At each end of a transport vehicle, a safety scanner looks out of a slot in a plastic skirt. This part lines the slot, so that dirt and fingers stay out. Heights are from the floor, the rest from the scanner's upright axis.

- Scanner: 40 mm across with a 60 mm window band, from 50 to 102 mm height. It stands on two 8 mm pillars, 12 mm to each side.
- Its view must stay free over 180 degrees.
- Two leads leave its back at 60 mm height, through an outlet 22 mm wide.
- Slot in the skirt: 50 to 103 mm high, cut back to 12 mm behind the axis. The skirt's inner face is an arc of about 513 mm radius, centred 498 mm behind the axis.
- Behind stands a 260 mm wide metal plate, its face 21 mm behind the axis, with a 66 x 63 mm opening at 76.5 mm height. Tools reach it only from behind, 120 mm to each side, at 70 and 96 mm height.
- Scanner, skirt and plate move together.
- 300 a year.

The slot needs a floor, a back and a roof but no sides, since the view must stay open. That shape, with a round niche for the scanner and screw bosses behind, comes out of a simple two-part tool. At 300 a year I mould it in ABS with 3 mm walls and 1 degree of draft.

The back wall's face lies 12 mm behind the axis, so the scanner sees a little more than half a circle. The niche has a radius of 34 mm, 4 mm clear of the window band, and reaches back through the plate's opening.

The outer rim follows the skirt and stays 2 mm inside it, so the two never rub or need matching. At the slot's two ends the back wall bends back and runs on behind the skirt's cut edge, to 165 mm from the middle, 3 mm thick and still 2 mm inside the skirt. A straight wall that stopped at 154 mm would leave an upright gap beside that edge, 5 mm wide at the top and 9 mm at the bottom, which lets in dirt and a small fingertip.

Four bosses, 6 mm across, stand on the plate, 120 mm to each side. Screws from behind cut their own thread in 2.3 mm holes. A 28 x 14 mm slot passes the leads. Two 10 mm holes, drilled afterwards, let the pillars through, so the scanner's position doesn't depend on plastic.

CAD program (CadQuery, mm):

```python
"""Scanner housing of the front end, where the scanner looks toward -y.

The origin lies in the vehicle's middle, 385 behind the scanner's axis, and on top of the base plate, 38 above the floor.
"""

import math
import cadquery as cq

BODY_X, BODY_Y = 265, 387  # half width and half length of the wall
END_R, CORNER_R = 500, 45
ARC_Y = BODY_Y - END_R  # centre of the rear end's arc
DRAFT = 1.5  # of the vacuum-formed skirt
SLOPE = math.tan(math.radians(DRAFT))
SKIRT_Z = 27
SKIRT_H = 101
SKIRT_OUT = 16
SKIRT_WALL = 2.8
RECESS_Y, RECESS_Z, RECESS_H = 373, 50, 53
SCANNER_Y = 385
WINDOW_D = 60
BUMPER_Y = 364
BASE_Z = 30
BASE_T = 8
BASE_TOP = BASE_Z + BASE_T
HOUSING_WALL, HOUSING_GAP, HOUSING_X, HOUSING_DRAFT, NICHE_R = 3, 2, 158, 1, WINDOW_D / 2 + 4
HOUSING_BEND = 7  # the back wall's bent ends reach this much further out, behind the skirt's cut edges
HOUSING_BOLT_X, HOUSING_BOLT_Z, BOSS_D, BOSS_PILOT, BOSS_DEPTH = 120, (70, 96), 6, 2.3, 7.2
SCANNER_BOLT_X, SPACER_D = 12, 8  # the scanner stands on two pillars (spacers) that pass through its housing's floor
SIDES = (1, -1)  # left, right

HOUSING_BOLTS = [(s * HOUSING_BOLT_X, z) for z in HOUSING_BOLT_Z for s in SIDES]


def end_angle():
    """Half the angle that an end's arc spans, in radians."""
    return math.asin((BODY_X - CORNER_R) / (END_R - CORNER_R))


def corner_y():
    """Where the straight side ends."""
    return ARC_Y + (END_R - CORNER_R) * math.cos(end_angle())


def outline(offset):
    """The body's plan, grown by offset."""
    x, y = BODY_X + offset, corner_y()
    arc_x = (END_R + offset) * math.sin(end_angle())
    arc_y = ARC_Y + (END_R + offset) * math.cos(end_angle())
    return (
        cq.Workplane("XY")
        .moveTo(x, -y)
        .lineTo(x, y)
        .tangentArcPoint((arc_x, arc_y), relative=False)
        .threePointArc((0, BODY_Y + offset), (-arc_x, arc_y))
        .tangentArcPoint((-x, y), relative=False)
        .lineTo(-x, -y)
        .tangentArcPoint((-arc_x, -arc_y), relative=False)
        .threePointArc((0, -BODY_Y - offset), (arc_x, -arc_y))
        .tangentArcPoint((x, -y), relative=False)
        .close()
    )


def recess(wall=0, bend=0):
    """The room round the front scanner, above the base plate; with wall, its housing's outside, and with bend, space for its bent ends too. Floor and roof are drafted."""
    back, depth, slope = NICHE_R - SCANNER_Y + wall, 70, math.tan(math.radians(HOUSING_DRAFT))
    low, high, half = RECESS_Z - BASE_TOP - wall, RECESS_Z - BASE_TOP + RECESS_H + wall, HOUSING_X + bend if wall else BODY_X
    front = wall + bend - RECESS_Y
    niche = cq.Workplane("XY").center(0, -SCANNER_Y).circle(NICHE_R + wall).extrude(2 * RECESS_H)
    profile = (
        cq.Workplane("YZ")
        .polyline([(back + 1, low), (back + 1, high), (back - depth, high + depth * slope), (back - depth, low - depth * slope)])
        .close()
        .extrude(2 * BODY_X, both=True)
    )
    room = (
        cq.Workplane("XY")
        .polyline([(-half, front), (-half - 3, back - depth), (half + 3, back - depth), (half, front)])
        .close()
        .extrude(2 * RECESS_H)
        .union(niche)
        .intersect(profile)
    )
    if not wall:
        room = room.faces("<Z or >Z").edges().fillet(1)
    return room


def inside_skirt(wall=0):
    """How far a scanner housing may reach; with wall, the room behind its bent ends."""
    plan = outline(SKIRT_OUT - SKIRT_WALL - (BASE_TOP - SKIRT_Z) * SLOPE - HOUSING_GAP - wall)
    return plan.extrude(SKIRT_H, taper=DRAFT)


def housing_moulding():
    """Floor, back and roof of the recess."""
    outer, room, limit = recess(HOUSING_WALL), recess(), inside_skirt()
    ends, behind = recess(HOUSING_WALL, HOUSING_BEND), inside_skirt(HOUSING_WALL)
    # the back wall's ends follow the skirt
    housing = ends.cut(behind).union(outer).intersect(limit).cut(room)

    # for the scanner's two leads and their plugs
    slot = (
        cq.Workplane("XZ", origin=(0, -(SCANNER_Y - NICHE_R - HOUSING_WALL), RECESS_Z - BASE_TOP + 10))
        .slot2D(28, 14)
        .extrude(10, taper=HOUSING_DRAFT)
    )

    # screw bosses behind the back
    boss = cq.Solid.makeCone(BOSS_D / 2, BOSS_D / 2 + 0.1, RECESS_Y - HOUSING_WALL - BUMPER_Y)
    bolts = cq.Workplane("XZ", origin=(0, -BUMPER_Y, -BASE_TOP)).pushPoints(HOUSING_BOLTS)
    bosses = bolts.eachpoint(lambda loc: boss.moved(loc), True)
    pilots = bolts.circle(BOSS_PILOT / 2).extrude(BOSS_DEPTH)

    return housing.cut(slot).union(bosses).cut(pilots)


spacers = (
    cq.Workplane("XY")
    .pushPoints([(s * SCANNER_BOLT_X, -SCANNER_Y) for s in SIDES])
    .circle((SPACER_D + 2) / 2)
    .extrude(RECESS_H / 2)
)

result = housing_moulding().cut(spacers)
```
